Design the gear that passes a robot's swing drive from an offset motor to the hollow input hub of its reducer. Heights count from the hub's top face. The hub is 124 mm in diameter, with a 72 mm bore and six M8 threads on a 102 mm circle. The motor's pinion has 17 teeth of module 2, stands 125 mm off the axis and has its teeth from 4 to 22 mm up. A 60 x 78 x 10 mm ball bearing on a fixed cable tube steadies the gear and rests at height 0. The chamber is 228 mm across and reaches from 7 mm below the face to 31 above. Peak pinion torque is 46 N m, and the gear turns at up to 520 rpm in grease. We build 300 robots a year.

A centre distance of 125 mm at module 2 leaves 108 teeth beside the pinion's 17. The tips measure 220 mm across and clear the chamber by 4 mm.

At peak the teeth carry 46 / 0.017 = 2.7 kN. On a 16 mm face that is roughly 2,700 / (16 × 2) × 2.2 = 190 MPa at the root, which suits hobbed and case-hardened 16MnCr5. The pinion is 2 mm wider, so small height errors cost no contact.

Below the teeth, a 142 mm boss reaches 3 mm over the hub and centres on its 124 mm diameter. From above, a 78 mm bore takes the bearing with a light press. After hardening, both bores are ground in one holding, with the gear gripped by its tooth flanks, so the teeth run true to hub and tube. The M8 heads sink 9 mm deep and stay below the top face.

The model, in CadQuery:

```python
"""Centre gear. Z = 0 lies 7 mm below the hub's top face."""

import math
import cadquery as cq

LEAD_IN = 0.8
M8_CLEAR, M8_SINK = 9, 14.5  # clearance hole, counterbore
RING_PRESS = 0.02
MODULE = 2
BACKLASH = 0.12
HUB_D = 124
HUB_UP = 7
WHEEL_CIRCLE = 102
WHEEL_TEETH, WHEEL_BORE, WHEEL_LOW, WHEEL_FACE, WHEEL_TOP, WHEEL_SINK = 108, 78, 4, 12, 28, 9


def turned(*profile):
    """A body of revolution about Z through (diameter, z) points."""
    points = [(d / 2, z) for d, z in profile]
    return cq.Workplane("XZ").polyline(points).close().revolve(360, (0, 0, 0), (0, 1, 0))


def seat(d, mouth, floor):
    """The cutter for a bore with a lead-in at its mouth."""
    way = math.copysign(LEAD_IN, floor - mouth)
    return turned((0, mouth), (d + 2 * LEAD_IN, mouth), (d, mouth + way), (d, floor), (0, floor))


def gear_outline(module, teeth, z):
    """Involute teeth, 20 degrees, one of them on +X."""
    pitch = module * teeth / 2
    base, root, tip = pitch * math.cos(math.radians(20)), pitch - 1.25 * module, pitch + module
    involute = lambda r: math.tan(math.acos(base / r)) - math.acos(base / r)
    half = lambda r: (math.pi * module / 2 - BACKLASH * module / 2) / (2 * pitch) + involute(pitch) - involute(r)
    at = lambda r, a: (r * math.cos(a), r * math.sin(a))
    radii = [root + (tip - root) * k / 4 for k in range(5)]
    step = 2 * math.pi / teeth
    outline = cq.Workplane("XY", origin=(0, 0, z))
    for k in range(teeth):
        mid = k * step
        rise, fall = [at(r, mid - half(r)) for r in radii], [at(r, mid + half(r)) for r in reversed(radii)]
        outline = (
            outline.spline(rise)
            .threePointArc(at(tip, mid), fall[0])
            .spline(fall)
            .threePointArc(at(root, mid + step / 2), at(root, mid + step - half(root)))
        )
    return outline.close()


WHEEL_BOSS = 142

gear = (
    cq.Workplane("XY", origin=(0, 0, WHEEL_LOW))
    .circle(WHEEL_BOSS / 2)
    .extrude(WHEEL_FACE - WHEEL_LOW)
    .union(gear_outline(MODULE, WHEEL_TEETH, WHEEL_FACE).extrude(WHEEL_TOP - WHEEL_FACE))
    .cut(seat(HUB_D, WHEEL_LOW, HUB_UP))
    .cut(seat(WHEEL_BORE - RING_PRESS, WHEEL_TOP, HUB_UP))
)

result = (
    gear.copyWorkplane(cq.Workplane("XY", origin=(0, 0, WHEEL_TOP)))
    .polarArray(WHEEL_CIRCLE / 2, 0, 360, 6)
    .cboreHole(M8_CLEAR, M8_SINK, WHEEL_SINK)
)
```
